A vacuum machine has two vertical lifts, one driven by a ball screw and one by an air cylinder. One base plate should serve both, so 24 a year. Datum: the centre of its underside.

Above it, two 16 mm guide rods stand at x = ±78 mm, with M8 threads in their ends.

Below it, in the screw version:
- a bearing support with a 34 mm pilot, 17 mm long, and four M4 screws on a 42 mm circle;
- a motor lantern with a 122 mm flange, centred by a pilot ring 94 mm outside and 3 mm high, whose inside widens from 80 mm at the flange to 86 mm at the rim, with four M6 screws on a 108 mm circle.

Below it, in the cylinder version: a 65.5 mm square body with M8 threads at 46.5 mm spacing, and a 16 mm rod through the middle.

The drive pushes or pulls with up to 3,500 N, and the rods take it. Room air, dry.

One plate with both hole patterns costs a few extra holes and saves a second drawing and set-up. It is 190 x 124 x 16 mm, milled from 6061-T6. The length leaves 17 mm beyond each rod's centre, and the width covers the lantern's 122 mm flange.

The worst load is 3,500 N in the middle of a 156 mm span: 3,500 x 156 / 4 = 136,500 N mm. Across the middle, the bore and the groove leave at least 75 mm of full width, so the stress is 136,500 / (75 x 16² / 6) = 43 MPa.

The 34 mm bore centres the bearing support and clears the cylinder's rod. A ring groove, 94 mm outside and 3.5 mm deep, centres the lantern. I cut both in one set-up, because they line the motor up with the screw. The M4 and M6 threads go right through. Rods and cylinder are held by M8 screws in 9 mm holes. The metal is left bare, as it works in dry room air.

The model, in OpenSCAD:

```openscad
// Lift base.

$fn = 96;

LANTERN_CIRCLE = 108;
LANTERN_PILOT = [94, 3];
LIFT_PLATE = 16;
GUIDE_AT = [[-78, 0], [78, 0]];
SUPPORT_CIRCLE = 42;
CYLINDER_HOLES = [46.5, 46.5];
CENTRE = [[0, 0]];
eps = 0.01;

function corners(wide, long) =
    [for (u = [-1, 1], v = [-1, 1]) [u * wide / 2, v * long / 2]];

function polar(radius, angle) = [radius * cos(angle), radius * sin(angle)];

function bolt_circle(d, count = 4, start = 45) =
    [for (k = [0 : count - 1]) polar(d / 2, start + 360 * k / count)];

module drill(d, a, b, at = CENTRE) {
    for (p = at)
        translate([p[0], p[1], a - eps])
            cylinder(d = d, h = b - a + 2 * eps);
}

// A rectangle with round corners.
module pad(wide, long, radius, a, b) {
    translate([0, 0, a])
        linear_extrude(height = b - a)
            offset(r = radius)
                square([wide - 2 * radius, long - 2 * radius], center = true);
}

// A ring groove in the underside, whose outer wall centres a lantern's pilot.
module lantern_seat() {
    translate([0, 0, -eps])
        linear_extrude(height = LANTERN_PILOT[1] + 0.5 + eps)
            difference() {
                circle(d = LANTERN_PILOT[0], $fn = 192);
                circle(r = LANTERN_PILOT[0] / 2 - 7.5, $fn = 192);
            }
}

difference() {
    pad(190, 124, 10, 0, LIFT_PLATE);
    drill(34, 0, LIFT_PLATE);
    lantern_seat();
    drill(9, 0, LIFT_PLATE, concat(GUIDE_AT, corners(CYLINDER_HOLES[0], CYLINDER_HOLES[1])));
    drill(4, 0, LIFT_PLATE, bolt_circle(SUPPORT_CIRCLE));
    drill(6, 0, LIFT_PLATE, bolt_circle(LANTERN_CIRCLE));
}
```
